- Job: ties the two front corners of a drone's frame together, and carries the bending of both front arms.
- Measured from the beam's middle, x across the machine, z up:
  - corner spigots, 25.7 wide and 55.7 high, reach in from x ±175 to ±90;
  - each has M6 threads in both sides at x ±101 and ±164, z ±15, and M5 threads above and below at x ±147, 7 either side of the centreline;
  - an electronics tray lies against the underside, held at those lower M5 points and by 4 mm rivets between them;
  - a small weighing hub sits on top, with 4 mm rivets at x ±46.
- Load: each front rotor lifts 430 N at x ±728, and the side rails take that force at x ±205.
- Wet with spray and fertiliser. 200 a year.

Between the corners the beam sees a steady moment of 430 N x (728 - 205) mm = 225 N m. I use 60 x 30 x 2 mm box in 6061-T6, standing on edge, whose inside fits the spigots with 0.15 mm a side. It is sawn to 350 mm, drilled and anodised.

The tray's rivets sit in pairs at x -60, 0 and 60, in the flange that is stretched or pressed most. With two 4.1 mm holes there, the modulus is 4,600 mm³ and the stress 49 MPa.

The joint decides more than the section. Eight M6 screws at each end, on a radius of 35 mm, share the moment: 225 N m / (8 x 35 mm) = 0.8 kN each. On a 6 mm screw in a 2 mm wall that is 67 MPa of bearing pressure. The M5 screws through the flanges are extra to this.

The model, in CadQuery:

```python
"""Front beam."""

import cadquery as cq

BOX_W, BOX_H, BOX_WALL = 30, 60, 2
BEAM_END = 175
BEAM_SCREW_X, BEAM_SCREW_Y = 147, 7  # a pair in each flange
WEB_SCREW_X, WEB_SCREW_Z = (101, 164), 15  # four M6 in each web clamp a beam on its spigot, and carry the arm's moment
TRAY_RIVET_X = (-60, 0, 60)
WEIGH_RIVET_X = 46
SIDES, CORNERS = (1, -1), ((1, -1), (-1, -1), (1, 1), (-1, 1))
CLEAR = {3: 3.2, 4: 4.3, 5: 5.3, 6: 6.4}
RIVET_HOLE = 4.1

BEAM_HOLES = [(a * BEAM_SCREW_X, b * BEAM_SCREW_Y) for a, b in CORNERS]
TRAY_RIVETS = [(x, side * BEAM_SCREW_Y) for x in TRAY_RIVET_X for side in SIDES]
WEB_HOLES = [(a * x, b * WEB_SCREW_Z) for x in WEB_SCREW_X for a, b in CORNERS]
WEIGH_RIVETS = [(side * WEIGH_RIVET_X, 0) for side in SIDES]

top = cq.Workplane("XY", origin=(0, 0, BOX_H / 2))
middle = cq.Workplane("XY")
web = cq.Workplane("XZ", origin=(0, -BOX_W / 2, 0))

box = (
    cq.Workplane("YZ")
    .rect(BOX_W, BOX_H)
    .rect(BOX_W - 2 * BOX_WALL, BOX_H - 2 * BOX_WALL)
    .extrude(BEAM_END, both=True)
)

result = (
    box
    .copyWorkplane(top).pushPoints(BEAM_HOLES).hole(CLEAR[5])
    .copyWorkplane(web).pushPoints(WEB_HOLES).hole(CLEAR[6])
    .copyWorkplane(top).pushPoints(WEIGH_RIVETS).hole(RIVET_HOLE, 2 * BOX_WALL)
    # from inside the tube, down through the lower flange only
    .copyWorkplane(middle).pushPoints(TRAY_RIVETS).hole(RIVET_HOLE)
)
```
